This part closes the drive end of a servo motor, carries its front bearing and bolts the motor to a machine. All stations run inward from the mounting face.

- Machine: IEC 60072 FT165, with a 130 j6 spigot 3.5 mm high and four M10 threads on 165 mm at 45°. Also four M12 screws through it on 215 mm at 45°.
- Housing: 192 mm square, seated at 19 mm; corners hollowed from 65 mm off both centre planes, which leaves room for the M12 heads behind the flange; bore 174 H7, 12 mm deep; eight M8 screws at (±53, ±78) and (±78, ±53); O-ring 170 × 2.5.
- Bearing: 100 mm outside, from 16 to 41 mm. It must slide with heat but not creep round. A wave spring 3.5 mm high sits ahead of it.
- Shaft seal: 62 × 7 mm, from 1 mm; shaft 45 mm.
- Winding head: begins at 56 mm.
- Loads: 3.2 kN radial at the bearing, 160 Nm torque, 280 Nm tipping.
- Wash water outside, IP65. 3,000 a year.

Bearing, register, seal and spigot must run true to each other, while the rest only joins them. A die casting in A380 gives that body with 4.5 mm walls, and 0.5 mm of stock is turned off the seats.

Pockets 13 mm deep open to the front. The eight M8 heads sink into them, 5 mm below the mounting face, with 6 mm of metal underneath.

The M10 threads are blind, 15 mm deep, so that water can't follow them into the motor. They stand in 20 mm bosses with caps behind, which leave about 3 mm beyond the drill's point. At 280 Nm of tipping each screw sees 280 / (2 × 0.117) = 1.2 kN.

The bearing sits in a hub with a 5 mm wall, stiffened by eight ribs. The seat runs on ahead of the bearing to 12.5 mm, which gives the spring its room. An O-ring groove at 34 mm lets the outer ring slide but resists its turning.

The part in CadQuery (millimetres):

```python
"""Front flange."""

import math
import cadquery as cq

STOCK = 0.5  # machining stock on die castings
DRAFT = 1.5  # degrees on die-cast walls
CORE_DRAFT = 3  # degrees in pockets and on cores
CAST_R = 1  # in the inside corners of die castings
LEAD_IN = 0.8  # chamfer at seats and spigots
SLIDE_FIT = 0.08  # taken off a register's diameter
PITCH = {3: 0.5, 4: 0.7, 5: 0.8, 8: 1.25, 10: 1.5, 12: 1.75}
CLEAR = {3: 3.4, 4: 4.5, 5: 5.5, 8: 9, 12: 14}
FRAME = 192
FLANGE_T = 19
FLANGE_CLIP = 20
SPIGOT_D = 130  # j6
SPIGOT_H = 3.5
FACE_CIRCLE, FACE_SCREW = 165, 10  # the four threads of FT165
FACE_THREAD, FACE_DRILLED = 15, 17.5  # blind, so that the motor stays sealed
BOLT_CIRCLE = 215  # the corner holes, for the M12 screws to the machine
BOLT = 12
REGISTER_D = 174
REGISTER_H = 11
SHIELD_SCREW = 8
SHIELD_SCREW_XY = (53, 78)
FRONT_BEARING = (45, 100, 25, 62.2)
FRONT_BEARING_AT = 16
SPRING_H = 3.5
SEAL_OD, SEAL_W, SEAL_AT = 62, 7, 1
SHIELD_RING = (170, 2.5)  # O-ring, bore and cord
SEAT_RING, SEAT_RING_AT, SEAT_GROOVE_D = (100, 2), 34, 103.4  # keeps the sliding bearing's outer ring from creeping in its warm seat
GLAND_W = 1.36  # groove width over cord
SEAT_GROOVE_W = round(SEAT_RING[1] * GLAND_W, 1)
CAST_WALL = 4.5
POCKET_DEEP = 13
RING_RIB_R = 83
BOLT_BOSS_D = 21
FACE_BOSS_D = 20
FACE_CAP_D, FACE_CAP_AT = 16, 22  # closes each thread of the face from behind
DISH_AT = 7
SEAL_HUB_D = 72
FRONT_HOLE_D = 49
FRONT_HUB_D = 110
FRONT_HUB_END_AT = 42
HUB_RIB_T = 3.5
HUB_RIB_END_AT = 27


def tan(degrees):
    return math.tan(math.radians(degrees))


def polar(radius, degrees):
    return radius * math.cos(math.radians(degrees)), radius * math.sin(math.radians(degrees))


def circle_of(diameter, count, start=0):
    return [polar(diameter / 2, start + 360 / count * k) for k in range(count)]


def turned(points):
    """A closed outline, revolved about z; a third number rounds that corner."""
    wire = cq.Wire.makePolygon([cq.Vector(p[0], 0, p[1]) for p in points], close=True)
    for x, z, radius in (p for p in points if len(p) == 3):
        corner = min(wire.Vertices(), key=lambda v: (v.Center() - cq.Vector(x, 0, z)).Length)
        wire = wire.fillet2D(radius, [corner])
    return cq.Workplane("XZ").add(wire).toPending().revolve(360, (0, 0, 0), (0, 1, 0))


def tapped(size, deep, drilled):
    """A blind tapped hole, up from z = 0."""
    core = (size - PITCH[size]) / 2
    return turned([(0, 0), (size / 2, 0), (size / 2, deep), (core, deep), (core, drilled), (0, drilled + core * tan(20))])


def gland(ring, middle):
    """Floor radius and both edges of an O-ring's groove."""
    return ring[0] / 2, middle - ring[1] * GLAND_W / 2, middle + ring[1] * GLAND_W / 2


SHIELD_SCREWS = [(sx * x, sy * y) for x, y in (SHIELD_SCREW_XY, SHIELD_SCREW_XY[::-1]) for sx in (1, -1) for sy in (1, -1)]
BOLTS = circle_of(BOLT_CIRCLE, 4, 45)
FACE_THREADS = circle_of(FACE_CIRCLE, 4, 45)


def register_cut(face, way, out):
    """The turned register of a shield, from its end to the rim of the seating face."""
    radius, end = (REGISTER_D - SLIDE_FIT) / 2, face + way * REGISTER_H
    return [(radius - LEAD_IN, end), (radius, end - way * LEAD_IN), (radius, face), (out, face)]


def front_flange_cuts():
    """Turned outlines: the bearing seat, the register, the seal seat, and the spigot with the mounting face."""
    bore, seat, spigot = FRONT_BEARING[1] / 2, FRONT_BEARING_AT - SPRING_H, SPIGOT_D / 2
    out = FRAME / math.sqrt(2) - FLANGE_CLIP / 2
    return (
        [(bore + LEAD_IN, FRONT_HUB_END_AT), (bore, FRONT_HUB_END_AT - LEAD_IN), (bore, seat), (FRONT_HOLE_D / 2 - 1, seat)],
        register_cut(FLANGE_T, 1, out),
        [(SEAL_OD / 2 + STOCK, 0), (SEAL_OD / 2, SEAL_AT), (SEAL_OD / 2, SEAL_AT + SEAL_W), (FRONT_HOLE_D / 2 - 1, SEAL_AT + SEAL_W)],
        [(spigot - LEAD_IN, -SPIGOT_H), (spigot, LEAD_IN - SPIGOT_H), (spigot, 0), (out, 0)],
    )


def pocket_outlines(z, inset=0):
    """The outlines of all pockets at height z, drawn in by the inset all round."""
    side = FRAME - 2 * CAST_WALL - 2 * inset
    pockets = (
        cq.Sketch()
        .rect(side, side)
        .vertices()
        .chamfer(FLANGE_CLIP - CAST_WALL / 2 - (2 - math.sqrt(2)) * inset)
        .reset()
        .circle(RING_RIB_R + HUB_RIB_T / 2 + inset, mode="s")
        .circle(RING_RIB_R - HUB_RIB_T / 2 - inset)
        .circle(SPIGOT_D / 2 + STOCK + 1 + inset, mode="s")
        .parray(0, 0, 135, 4)
        .rect(2 * FRAME, HUB_RIB_T + 2 * inset, mode="s")
        .reset()
        .parray(BOLT_CIRCLE / 2, 45, 360, 4)
        .circle(BOLT_BOSS_D / 2 + inset, mode="s")
        .reset()
        .parray(FACE_CIRCLE / 2, 45, 360, 4)
        .circle(FACE_BOSS_D / 2 + inset, mode="s")
        .reset()
        .clean()
        .vertices()
        .fillet(2 - inset)
    )
    return [face.outerWire().moved(cq.Location(cq.Vector(0, 0, z))) for face in pockets]


def pocket_cores():
    """Cores that rise along z and narrow."""
    mouths = pocket_outlines(-SPIGOT_H / 2)
    ends = pocket_outlines(POCKET_DEEP, (POCKET_DEEP + SPIGOT_H / 2) * tan(CORE_DRAFT))
    cores = []
    for mouth in mouths:
        end = min(ends, key=lambda wire: (wire.Center() - mouth.Center()).Length)
        core = cq.Workplane(obj=cq.Solid.makeLoft([mouth, end], True))
        cores.append(core.faces(">Z").edges().fillet(CAST_R))
    return cores


def front_flange_casting():
    lean, steep = tan(DRAFT), tan(CORE_DRAFT)
    back, floor, seat = FLANGE_T + STOCK, POCKET_DEEP + CAST_WALL, FRONT_BEARING_AT - SPRING_H + STOCK
    spigot, register, end = SPIGOT_D / 2 + STOCK, REGISTER_D / 2 + STOCK, FLANGE_T + REGISTER_H
    bore, hub, hub_l = FRONT_BEARING[1] / 2 - STOCK, FRONT_HUB_D / 2, FRONT_HUB_END_AT - seat
    ring, seal, dish_back = spigot - CAST_WALL, SEAL_OD / 2 - STOCK, DISH_AT + CAST_WALL
    inner = register - CAST_WALL - 1
    middle = [
        (FRONT_HOLE_D / 2, seat), (FRONT_HOLE_D / 2 + CAST_WALL * steep, SEAL_AT + SEAL_W - STOCK),
        (seal - SEAL_W * steep, SEAL_AT + SEAL_W - STOCK), (seal, 0), (SEAL_HUB_D / 2, 0), (SEAL_HUB_D / 2 + DISH_AT * steep, DISH_AT, 1.5),
        (ring - (DISH_AT + SPIGOT_H) * steep, DISH_AT, 1.5), (ring, -SPIGOT_H), (spigot, -SPIGOT_H), (spigot + SPIGOT_H * steep, -STOCK),
        (register + REGISTER_H * lean, -STOCK), (register + REGISTER_H * lean, back), (register, end), (inner + REGISTER_H * steep, end), (inner, floor, 1.5),
        (ring + 1, floor, 1.5), (ring + 1 - CAST_WALL * steep, dish_back, 1.5), (hub + hub_l * lean, dish_back, 1.5),
        (hub, FRONT_HUB_END_AT), (bore, FRONT_HUB_END_AT), (bore - hub_l * lean, seat),
    ]
    inside = cq.Workplane("XY").cylinder(FRAME, register - 1)
    cap = cq.Solid.makeCone(FACE_CAP_D / 2 + STOCK, FACE_CAP_D / 2, FACE_CAP_AT - floor + 1)
    caps = (
        cq.Workplane("XY", origin=(0, 0, floor - 1))
        .polarArray(FACE_CIRCLE / 2, 45, 360, 4)
        .eachpoint(lambda loc: cap.moved(loc), True)
        .intersect(inside)
    )
    outline = cq.Sketch().rect(FRAME, FRAME).vertices().chamfer(FLANGE_CLIP).reset().vertices().fillet(3).reset()
    ribs = (
        cq.Workplane("XY", origin=(0, 0, dish_back - 1))
        .polarArray((hub + ring) / 2 + 0.5, 0, 360, 8)
        .rect(ring - hub + 4, HUB_RIB_T + 1)
        .extrude(HUB_RIB_END_AT - dish_back, taper=CORE_DRAFT)
    )

    def at_cap_foot(edge):
        """Where a cap meets the floor and the register's wall, but not the cap's own rim."""
        middle = edge.Center()
        near = any(math.hypot(middle.x - x, middle.y - y) < FACE_CAP_D / 2 + STOCK for x, y in FACE_THREADS)
        if not near or not floor - 0.1 < middle.z < FACE_CAP_AT + 0.1 or edge.geomType() == "LINE":
            return False
        return edge.geomType() != "CIRCLE" or abs(edge.radius() - FACE_CAP_D / 2) > 0.01

    casting = (
        cq.Workplane("XY", origin=(0, 0, back))
        .placeSketch(outline)
        .extrude(-back - STOCK, taper=1)
        .cut(inside)
        .union(turned(middle))
    )
    for core in pocket_cores():
        casting = casting.cut(core)
    return casting.union(ribs).union(caps).edges().filter(at_cap_foot).fillet(CAST_R)


bearing, register, seal, spigot = front_flange_cuts()
floor, low, high = gland(SHIELD_RING, FLANGE_T + REGISTER_H / 2)
flange = front_flange_casting()
for cut in (bearing, seal):
    flange = flange.cut(turned([(cut[-1][0], cut[0][1]), *cut]))
for cut in (register, spigot):
    flange = flange.cut(turned([*cut, (cut[-1][0], cut[0][1])]))
thread = tapped(FACE_SCREW, FACE_THREAD, FACE_DRILLED).val()
flange = (
    flange.cut(turned([(floor, low), (FRAME / 2, low), (FRAME / 2, high), (floor, high)]))
    .cut(cq.Workplane("XY", origin=(0, 0, SEAT_RING_AT)).cylinder(SEAT_GROOVE_W, SEAT_GROOVE_D / 2))
    .cut(cq.Workplane("XY").pushPoints(BOLTS).circle(CLEAR[BOLT] / 2).extrude(FRAME, both=True))
    .cut(cq.Workplane("XY").pushPoints(SHIELD_SCREWS).circle(CLEAR[SHIELD_SCREW] / 2).extrude(FRAME, both=True))
    .cut(cq.Workplane("XY").pushPoints(FACE_THREADS).eachpoint(lambda loc: thread.moved(loc), True))
)

result = flange
```
